Fingers turn this part a quarter turn to latch a sheet-metal door. Datum: the door's outer face, on the latch axis.

- Door: 1.2 mm sheet with an 8.4 mm round hole and two opposite sector openings out to 6.9 mm radius. The sectors' ends are to stop a 2 mm wide feature after 90°.
- Behind the door: a washer with 8.4 bore, then a coil spring with 8.6 inside diameter. It pulls this part on to the door with 20 N.
- Cam: its face is 9.4 mm behind the datum, with a 6.0 mm square socket 3 mm deep. A 2.9 mm tapping screw through it reaches 8 mm into this part.

A hard hand puts 0.8 N m against the stops. A 50 N tug on the door, levered by the cam, can load the screw with about 225 N. The part may stand out 20 mm at most. Indoor use, 6,000 a year.

One moulding can be handle, bearing, stop and drive, and 6,000 a year carry its mould. I choose PA6-GF30 because the stops are small. Two keys, 2 mm wide and reaching 6.4 mm radius, share 0.8 N m: 800 / (2 x 5.2) = 77 N each, about 31 MPa on the sheet's edge.

A 16 mm flange covers the sector openings with 1 mm to spare. On it stands a wing 14 long, 3 thick and 10 high for two fingers, so the part stands out 12.5 mm.

The 8 mm journal runs through door, washer and spring and ends in a shoulder at 9.4 mm, which sets the cam's depth. Beyond it is a 5.8 square, 3 long, with 0.2 mm of play in the socket. A 2.4 pilot hole takes the screw. Behind its point about 6 mm of thread holds, so 225 N gives about 4 MPa. The hole runs on almost to the flange, which keeps the journal's wall even. Journal, flange and wing have draft.

The part in OpenSCAD (millimetres):

```openscad
// Latch knob. z = 0 bears on the door's outer face.

$fn = 96;
eps = 0.01;

D = 90;
T = 1.2;
COAT = 0.08;
DOOR_CLEAR = 0.6;  // a shut door stands off the body at its hinge, so that it can't bind
CATCH_Z = D - 7.5;
JOURNAL_D = 8;
KEY_W = 2;
KEY_R = 6.4;
KNOB_D = 16;
KNOB_T = 2.5;
WING_T = 3;
WING_H = 10;
TIP_R = 0.8;
ROOT_R = 0.7;
DRIVE = 5.8;
DRIVE_L = 3;
PILOT_D = 2.4;
DRAFT = 1;
HOOK_Z = T + D + DOOR_CLEAR - CATCH_Z + COAT;  // from the door's outer face to the cam's finger, which bears on the coated catch

function arc(c, r, from, to, n = 24) =
    [for (i = [0:n]) let (a = from + (to - from) * i / n) c + r * [cos(a), sin(a)]];

// half of the wing's section, root at y = 0, with its root and tip fillets
module wing_profile() {
    root_x = WING_T / 2 - ROOT_R * tan(DRAFT) + ROOT_R / cos(DRAFT);
    tip_y = WING_H - TIP_R;
    tip_x = WING_T / 2 - tip_y * tan(DRAFT) - TIP_R / cos(DRAFT);
    polygon(concat(
        [[0, 0]],
        arc([root_x, ROOT_R], ROOT_R, 270, 180 + DRAFT),
        arc([tip_x, tip_y], TIP_R, DRAFT, 90),
        [[0, WING_H]]
    ));
}

module wing() {
    span = KNOB_D - 2 - WING_T;  // between the centres of the round ends
    for (y = [-span / 2, span / 2])
        translate([0, y, 0])
            rotate_extrude()
                wing_profile();
    rotate([90, 0, 0])
        linear_extrude(span, center = true) {
            wing_profile();
            mirror([1, 0]) wing_profile();
        }
}

module knob() {
    mirror([0, 0, 1]) {
        cylinder(h = KNOB_T, r1 = KNOB_D / 2, r2 = KNOB_D / 2 - KNOB_T * tan(2 * DRAFT));
        translate([0, 0, KNOB_T]) wing();
    }
}

module journal() {
    h = HOOK_Z + DRIVE_L;
    cylinder(h = h, r1 = JOURNAL_D / 2, r2 = JOURNAL_D / 2 - h * tan(DRAFT / 2));
}

// stop keys
module keys() {
    linear_extrude(T)
        intersection() {
            square([KNOB_D, KEY_W], center = true);
            circle(r = KEY_R);
        }
}

// square drive
module drive() {
    translate([0, 0, HOOK_Z])
        linear_extrude(DRIVE_L + eps)
            difference() {
                circle(r = JOURNAL_D);
                square(DRIVE, center = true);
            }
}

module pilot() {
    depth = HOOK_Z + DRIVE_L - 1;
    translate([0, 0, 1])
        cylinder(h = depth + eps, r1 = PILOT_D / 2 - depth * tan(0.6 * DRAFT), r2 = PILOT_D / 2);
}

difference() {
    union() {
        knob();
        journal();
        keys();
    }
    drive();
    pilot();
}
```
